The second reduction gear of a micro servo turns on a 1 mm hardened pin that stands on a fixed tower, 4 mm in diameter. With z = 0 at the gear's underside, the tower's top is at 1.35 and carries a 0.1 shim; the shim above the gear starts at 4.4.

At 4.6 from the pin is a second axis. On it, a pinion of 11 teeth, module 0.2 and shift +0.54 drives this gear at z 0 to 0.65, to be slowed 35 to 11. On the same axis a 34-tooth wheel, module 0.2 and unshifted, is driven by this gear at z 3.05 to 4.35. Between them, from z 0.8, turns a pinion 3.58 across, which must stay clear. This gear carries 31 mN m at stall and runs in grease. Hobbing here ends at module 0.3, and 4,000 gears are needed a year.

The tower takes up the space where a plain gear would have its bore, so this one is shaped like a hat. Its crown goes over the tower, 4.3 inside for 0.15 of clearance all round, and the bore starts above the tower's shim. That still gives a bore 2.9 long, of which 2.7 between the lead-ins bears on the 1 mm pin.

The hat is 5.3 outside, a wall of 0.5, and passes the neighbouring pinion with 0.16 to spare. Its roof is 0.8 thick.

The wheel has 35 teeth with a shift of -0.54 and is 0.65 wide. The pinion above has 11 teeth with +0.54 against undercut; at stall they carry 31 mN m / 1.1 mm = 28 N. A rim of 0.45 is left round the bore.

Module 0.2 can't be hobbed here, so the gear is metal injection moulded in one piece in 16MnCr5, gated on its axis, reamed, case-hardened and plated.

CAD program (CadQuery, mm):

```python
"""Second gear."""

import math
import cadquery as cq

FINE_LEAD_IN = 0.1
PRESSURE_ANGLE = 20
ADDENDUM, DEDENDUM, ROOT_FILLET = 0.92, 1.25, 0.38  # in modules
MOULDED_BACKLASH = 0.03
FINE_PINION = (0.2, 11, 0.54)
SECOND_WHEEL = (0.2, 35, -0.54, MOULDED_BACKLASH)
TOWER_PIN_D = 1
PIN_PLAY = 0.01
SHIM_T = 0.1
TOWER_TOP = 21.6
SECOND_Z, SECOND_W, HAT_IN, HAT_D, HAT_ROOF = 20.25, 0.65, 4.3, 5.3, 0.8
STACK_TOP = 24.6


def polar(radius, degrees):
    return radius * math.cos(math.radians(degrees)), radius * math.sin(math.radians(degrees))


def tip_radius(module, count, shift):
    return module * (count / 2 + ADDENDUM + shift)


def teeth(module, count, shift, backlash=0, turn=0):
    """Outline of an involute spur gear with a tooth on +x, turned by so many pitches."""
    angle = math.radians(PRESSURE_ANGLE)
    pitch_r = module * count / 2
    base_r, tip_r, root_r = pitch_r * math.cos(angle), tip_radius(module, count, shift), pitch_r - module * (DEDENDUM - shift)
    form_r = max(base_r, root_r + ROOT_FILLET * module)
    thickness = module * (math.pi / 2 + 2 * shift * math.tan(angle)) - backlash

    def half(radius):
        here = math.acos(min(1, base_r / radius))
        return math.degrees(thickness / (2 * pitch_r) + math.tan(angle) - angle - math.tan(here) + here)

    flank = [form_r + (tip_r - form_r) * (k / 4) ** 1.5 for k in range(5)]
    step, foot = 360 / count, half(root_r)
    toe = foot + math.degrees(ROOT_FILLET * module / root_r)
    outline = cq.Workplane("XY").moveTo(*polar(root_r, turn * step - toe))
    for k in range(count):
        at = (k + turn) * step
        outline = (
            outline
            .bezier([polar(root_r, at - foot), polar(form_r, at - half(form_r))], includeCurrent=True)
            .spline([polar(r, at - half(r)) for r in flank[1:]], includeCurrent=True)
            .threePointArc(polar(tip_r, at), polar(tip_r, at + half(tip_r)))
            .spline([polar(r, at + half(r)) for r in flank[-2::-1]], includeCurrent=True)
            .bezier([polar(root_r, at + foot), polar(root_r, at + toe)], includeCurrent=True)
            .threePointArc(polar(root_r, at + step / 2), polar(root_r, at + step - toe))
        )
    return outline.close()


def gear_bore(pin, length):
    """A gear's running bore on its pin, with a lead-in at both ends."""
    radius = (pin + PIN_PLAY) / 2
    mouth = radius + FINE_LEAD_IN
    return (
        cq.Workplane("XZ")
        .polyline([(0, 0), (mouth, 0), (radius, FINE_LEAD_IN), (radius, length - FINE_LEAD_IN), (mouth, length), (0, length)])
        .close()
        .revolve(360, (0, 0, 0), (0, 1, 0))
    )


bored = True

wheel, pinion = teeth(*SECOND_WHEEL), teeth(*FINE_PINION)
ceiling = TOWER_TOP + SHIM_T - SECOND_Z
bore = gear_bore(TOWER_PIN_D, STACK_TOP - SECOND_Z - ceiling)
gear = (
    wheel.extrude(SECOND_W)
    .union(cq.Workplane("XY").circle(HAT_D / 2).extrude(ceiling + HAT_ROOF))
    .union(pinion.extrude(STACK_TOP - SECOND_Z))
    .cut(cq.Workplane("XY").circle(HAT_IN / 2).extrude(ceiling))  # the hat goes over the tower
)
if bored:
    gear = gear.cut(bore.translate((0, 0, ceiling)))

result = gear
```
